We need a fixed tube up the middle of a robot's turning joint. It keeps the gearbox oil away from a 40 mm bundle of hoses that passes through it. Heights are from its seat on the iron base, upward positive.

- Base: a 64 mm bore runs 15 mm down from the seat. Four M5 threads lie on a 76 mm circle. The seat is the floor of a recess 88 mm wide and 12 mm deep, and the gearbox closes the top of it.
- Gearbox: a 64 mm bore from 12 to 107 mm. From 56 mm up it turns round the tube at up to about 1,260 rpm.
- Lip seal 60 × 80 × 8 in the turning column, from 121 to 129 mm. It turns ±185° at up to 200°/s and slides on from above.
- Each mouth takes a pressed-in plastic bush with a 4 mm wall. Its rim, 58 mm wide and 4 mm thick, stays outside the mouth.

The joint is splashed with oil, without pressure. 800 a year.

The lip seal and the gearbox settle the outside. At 60 mm the tube fits the seal and clears the turning bore by 2 mm all round. The bundle and two bush walls need 48 mm, and a 54 mm bore leaves room for them with a 3 mm wall.

I turn it from hollow bar in 42CrMo4, because the seal's track can then be induction hardened and ground. The tube ends at 138 mm, 9 mm above the seal. Its last 5 mm taper to 56 mm, to lead the lip on. On a 60 mm shaft, seal makers ask for 56 mm or less: an end of 57 mm would be 1 mm too wide, and the lip could catch and be cut. The upper bush goes in after the seal, because its rim is wider than the tube's end.

A 10 mm spigot centres the tube in the base, and an O-ring in its groove stops oil there. The flange is 87 mm wide and 5 mm thick. With M5 cap heads on it the stack is 10 mm high, which stays under the gearbox in the 12 mm recess. Both mouths have a chamfer to start the bushes: 1 mm at the bottom, but 0.5 mm at the top, where 1 mm would meet the taper and leave a sharp edge. So the top keeps a flat edge 0.5 mm wide.

The part in FreeCAD (millimetres):

```python
"""Cable tube."""

import math

import FreeCAD as App
import Part
from FreeCAD import Vector

CLEAR = {5: 5.5}  # ISO 273, medium
SLIP = 0.04  # off a spigot that is pushed in by hand
O_RING_DEPTH = 0.77


def polar(r, angle, centre=(0, 0)):
    return centre[0] + r * math.cos(math.radians(angle)), centre[1] + r * math.sin(math.radians(angle))


def ring(d, count, start=0):
    return tuple(polar(d / 2, start + 360 * k / count) for k in range(count))


TUBE_SPIGOT = 64
TUBE_SCREWS = ring(76, 4, 45)
TUBE_FLANGE_T = 5
TUBE_FLANGE_R = 87 / 2
TUBE_BORE = 54
TUBE_LOW = -10
TUBE_TOP = 138
LEAD = 0.5

spigot_r = (TUBE_SPIGOT - SLIP) / 2
groove_r = (TUBE_SPIGOT - 4 * O_RING_DEPTH) / 2
bore_r = TUBE_BORE / 2

# Half section: (radius, height)
profile = [
    # spigot with its O-ring groove
    (bore_r + 1, TUBE_LOW),
    (spigot_r - LEAD, TUBE_LOW),
    (spigot_r, TUBE_LOW + LEAD),
    (spigot_r, -6.5),
    (groove_r, -6.5),
    (groove_r, -3.5),
    (spigot_r, -3.5),
    (spigot_r, 0),
    # flange
    (TUBE_FLANGE_R - LEAD, 0),
    (TUBE_FLANGE_R, LEAD),
    (TUBE_FLANGE_R, TUBE_FLANGE_T - LEAD),
    (TUBE_FLANGE_R - LEAD, TUBE_FLANGE_T),
    # tube
    (30, TUBE_FLANGE_T),
    (30, TUBE_TOP - 5),
    (28, TUBE_TOP),  # the taper leads the seal's lip on
    # bore
    (bore_r + 0.5, TUBE_TOP),  # the smaller chamfer leaves a flat edge at the top
    (bore_r, TUBE_TOP - 0.5),
    (bore_r, TUBE_LOW + 1),
]
points = [Vector(r, 0, z) for r, z in profile]
section = Part.Face(Part.makePolygon(points + points[:1]))
tube = section.revolve(Vector(0, 0, 0), Vector(0, 0, 1), 360)

# Screw holes through the flange
holes = [Part.makeCylinder(CLEAR[5] / 2, TUBE_FLANGE_T + 2, Vector(x, y, -1)) for x, y in TUBE_SCREWS]

result = tube.cut(holes)
Part.show(result)
```
